The landing leg of our drone is a carbon tube, 22 mm outside and 20 mm inside. Your part makes its top end removable. It enters a metal socket with a 22 mm bore, 23 mm deep, where a 3 mm pin crosses the bore 19 mm from the mouth and must keep the leg from turning. A nut on the socket draws the leg home. The nut has about 26.3 mm of free bore, and an inner shoulder with a 22.6 mm hole that lies round the tube. A hard landing on the skid's end puts 48 N m of bending on the joint at the socket's mouth, and 18 N m of twist about the leg. The leg goes in and out for every journey, often with grit in the joint. Build for 40,000 a year.

The joint is taken apart daily and heavily loaded, so I want metal on metal and a close fit: 6061-T6 turned from bar and anodised against wear.

A nose of 21.92 mm, 22 mm long, slides into the 22 mm bore with 0.08 mm of play and takes the bending. Below it a 26 mm flange, 3 mm thick, sits between the socket's mouth and the nut's shoulder. The tail is 19.8 mm across and 25 mm long, which leaves a 0.1 mm glue gap in the tube. A 16 mm bore right through saves weight. Where the tail meets the flange, 48 N m on 437 mm³ is 110 MPa, well under the alloy's yield.

A slot 3.4 mm wide and 5 mm deep across the tip drops over the 3 mm pin. At 18 N m each flank takes about 960 N, and the round pin touches it only along a line, so a hard landing may dent it; the play that this leaves is to be tested. Bevels at both ends lead the plug into bore and tube.

The model, in OpenSCAD:

```openscad
// Leg plug. Bonded in the leg; its slot takes the socket's cross pin and keeps the skid pointing forward.
// z runs up the leg: the socket's mouth is at z = -56, and its 22 mm bore ends at z = -33.

$fn = 96;
eps = 0.01;

TUBE_BORE = 20;
SOCKET_MOUTH = -56;
SOCKET_FLOOR = -32;
KEY_Z = -37;
PLUG_D = 22;
LEG_TUBE_TOP = SOCKET_MOUTH - 3;

PLUG_TOP = SOCKET_FLOOR - 2;
PLUG_END = LEG_TUBE_TOP - 25;
PLUG_BORE = 16;
PLUG_FLANGE = 26;
KEY_SLOT = 3.4;

PLUG_NOSE = [
    [PLUG_D / 2 - 0.6, PLUG_TOP],
    [PLUG_D / 2 - 0.04, PLUG_TOP - 1],
    [PLUG_D / 2 - 0.04, SOCKET_MOUTH],
    [PLUG_FLANGE / 2, SOCKET_MOUTH],
    [PLUG_FLANGE / 2, LEG_TUBE_TOP]
];
PLUG_TAIL = [
    [TUBE_BORE / 2 - 0.1, LEG_TUBE_TOP],
    [TUBE_BORE / 2 - 0.1, PLUG_END + 1],
    [TUBE_BORE / 2 - 0.6, PLUG_END]
];

module plug() {
    difference() {
        rotate_extrude()
            polygon(concat(
                [[PLUG_BORE / 2, PLUG_TOP]],
                PLUG_NOSE,
                PLUG_TAIL,
                [[PLUG_BORE / 2, PLUG_END]]
            ));
        translate([-15, -KEY_SLOT / 2, KEY_Z - 2])
            cube([30, KEY_SLOT, PLUG_TOP - (KEY_Z - 2) + eps]);
    }
}

plug();
```
